- Job: carry 26.5 A from a clamped wire into a circuit board, in a motor drive with ten such terminals. 40,000 drives are built a year, so 400,000 pieces.
- Datum: the clamp screw's axis and the board's top face.
- Screw: M4, its tip stands on the part. A steel cage pulls the wire up against the underside with 1,750 N. Before that, the screwdriver may push with 50 N.
- Cage: window 5.2 mm wide, 3.3 mm long before and behind the axis. When open it hangs 14.2 mm below the face under the screw's tip, and must stay off the board.
- Board: 1.6 mm thick, hole of 3.8 mm, 5.9 mm behind the axis.
- Plastic housing, pushed on from above: a groove 8.5 mm wide and 2 mm thick, up to 5 mm above the board, must grip the part.
- Neighbours stand at 10.16 mm pitch. Keep 5.5 mm between bare metal at the board.

Copper strip of 2 mm, blanked, bent once and tinned, gives tongue, leg and solder pin in one piece with no joint in the current's way.

The tongue is 4.7 mm wide and passes the cage's window with 0.25 mm a side: 26.5 / 9.4 = 2.8 A/mm². The pin, 3 x 2 mm, carries 4.4 A/mm² over a few millimetres. Its diagonal of 3.6 mm fits the hole.

The tongue's top lies 14.6 mm up, so the open cage clears the board by 0.4 mm. The bend's inside radius of 1.6 mm begins just behind the cage.

Screw and wire squeeze the tongue from both sides, so clamping hardly bends it. The screwdriver's push does: 50 × 5.9 / 3.13 = 94 MPa in the leg, which cold-rolled copper bears.

Shoulders with barbs 8.7 mm across bite 0.1 mm a side into the groove. They start 2.5 mm above the board. Below them the foot is only 4.4 mm wide and leaves 5.8 mm to its neighbour; shoulders down at the board would leave 1.5 mm.

The model, in OpenSCAD:

```openscad
// Power bar.

$fn = 96;

PRESS = 0.2;
PRESS_PLAY = 0.1;
STRIP_BARB = 0.8;

tip = 14.6;
cage = [8.2, 6.6];
bar = [4.7, 2];
leg_y = 5.9;
foot = 4.4;
stem = [7, 9.5];
leg = 8.4;
grip = [2.5, 5];
pin = 3;

BAR_BEND = 0.8;
SOLDER_PIN = 3.4;

width = bar[0];
thickness = bar[1];

function arc(centre, radius, from, to) =
    let (steps = $fn / 4)
    [for (i = [0 : steps])
        let (a = from + (to - from) * i / steps)
        centre + radius * [cos(a), sin(a)]];

// The edge of the bar, seen along x: through the cage, round the bend and down the leg.
module bar_strip() {
    radius = BAR_BEND * thickness;
    inner = leg_y - thickness / 2;
    outer = leg_y + thickness / 2;
    back = -cage[1] / 2;
    bend = [inner - radius, tip - thickness - radius];
    polygon(concat(
        [[back, tip - thickness]],
        arc(bend, radius, 90, 0),
        [[inner, grip[0]], [outer, grip[0]]],
        arc(bend, radius + thickness, 0, 90),
        [[back, tip]]
    ));
}

// The right edge of a strip that is pushed up into plastic, from its barb's tip on.
function barbed(width, z) =
    [[(width + PRESS_PLAY + PRESS) / 2, z], [width / 2, z + STRIP_BARB]];

// The right edge of the bar's leg, from the board up: foot, barbed shoulder and stem.
function bar_edge() = concat(
    [[foot / 2, 0], [foot / 2, grip[0]]],
    barbed(leg, grip[0]),
    [[leg / 2, grip[1]], [stem[0] / 2, grip[1]], [stem[0] / 2, stem[1]]]
);

// The outline whose right half is given.
module symmetric(half) {
    polygon(concat(
        half,
        [for (i = [len(half) - 1 : -1 : 0]) [-half[i][0], half[i][1]]]
    ));
}

union() {
    rotate([90, 0, 90])
        linear_extrude(width, center = true)
            bar_strip();

    translate([0, leg_y, 0])
        rotate([90, 0, 0])
            linear_extrude(thickness, center = true) {
                symmetric(bar_edge());
                // solder pin, rooted in the foot
                translate([-pin / 2, -SOLDER_PIN])
                    square([pin, SOLDER_PIN + grip[0] / 2]);
            }
}
```
